This part centres a damper's 16 mm rod and both of its tubes, and holds a bought plain bush, 16 x 18 x 12 mm. From the inner tube's upper end as datum (bore 32 mm, outside 35 mm), a screwed closure bears down with 8.9 kN 7 mm above, on a flat face between 28.8 and 39.3 mm diameter, inside an outer tube of 42.5 mm bore; oil that creeps up the rod, and gas let in through the closure 17 mm from the axis, must reach the space between the tubes. Oil at 140 bar pushes up from below with 8.4 kN, a 26 mm rubber-like stop strikes the underside at full extension, and 20,000 are made a year.

Sintered steel suits a part with a well and flutes that all open along the axis. Only the fits are turned. Spigot and bush seat are cut in one chucking, so the rod runs true to the cylinder.

The spigot is 31.96 mm across and 7 mm long. The flange above it, 42.3 mm across and 7 mm thick, centres in the outer tube and fills the height up to the closure.

The bush goes in from below against a lip of 17 mm bore, because the oil pressure pushes it upwards. The seat's mouth flares to 18.8 mm to start it.

A well 36 mm across and 1 mm deep catches the oil and lies under the gas inlet. Two 4 mm flutes in the flange's rim lead from it to the space between the tubes. The face left for the closure is about 160 mm²: 56 MPa under the clamp, and 108 MPa even if the oil's push added to it in full.

The part in CadQuery (millimetres):

```python
"""Rod guide, upright; z = 0 is the spigot's lower end, 7 mm below the inner tube's upper end."""

import cadquery as cq

EDGE = 0.5  # chamfer on turned edges
FLARE, FLARE_L = 0.8, 1.5  # 15 degree lead-in where a seal, bush or band enters a bore: on the diameter, length
RUN = 0.04
SLIP = 0.2
MOUTH_D = 42.5
CYLINDER_D, BORE = 35, 32  # honed pressure tube
GUIDE_H, GUIDE_SPIGOT, GUIDE_BORE = 14, 7, 17
LINER_D, LINER_L = 18, 12  # the bush is pressed up against a lip
WELL_D, WELL_DEPTH, DRAIN_W = 36, 1, 4  # the well under seal and gas port opens to the reservoir through two flutes


def section(*corners):
    """A half section to revolve; each corner is (diameter, height)."""
    return cq.Workplane("XZ").polyline([(d / 2, z) for d, z in corners]).close()


def housing(d, depth):
    """A bore from below, with its lead-in."""
    return section((0, 0), (d + FLARE, 0), (d, FLARE_L), (d, depth), (0, depth)).revolve(360, (0, 0, 0), (0, 1, 0))


flutes = (
    cq.Workplane("XY", origin=(0, 0, GUIDE_SPIGOT))
    .pushPoints([(MOUTH_D / 2, 0), (-MOUTH_D / 2, 0)])
    .rect(MOUTH_D - CYLINDER_D, DRAIN_W)
    .extrude(GUIDE_H - GUIDE_SPIGOT)
    .edges("|Z")
    .fillet(1)
)

head = (
    cq.Workplane("XY", origin=(0, 0, GUIDE_SPIGOT))
    .circle((MOUTH_D - SLIP) / 2)
    .extrude(GUIDE_H - GUIDE_SPIGOT)
    .cut(flutes)
)

well = section(
    (0, GUIDE_H - WELL_DEPTH),
    (WELL_D, GUIDE_H - WELL_DEPTH),
    (WELL_D + 2 * SLIP, GUIDE_H),
    (0, GUIDE_H),
).revolve(360, (0, 0, 0), (0, 1, 0))

result = (
    cq.Workplane("XY")
    .circle((BORE - RUN) / 2)
    .extrude(GUIDE_SPIGOT)
    .faces("<Z")
    .edges()
    .chamfer(EDGE)
    .union(head)
    .cut(cq.Workplane("XY").circle(GUIDE_BORE / 2).extrude(GUIDE_H))
    .cut(well)
    .cut(housing(LINER_D, LINER_L))
)
```
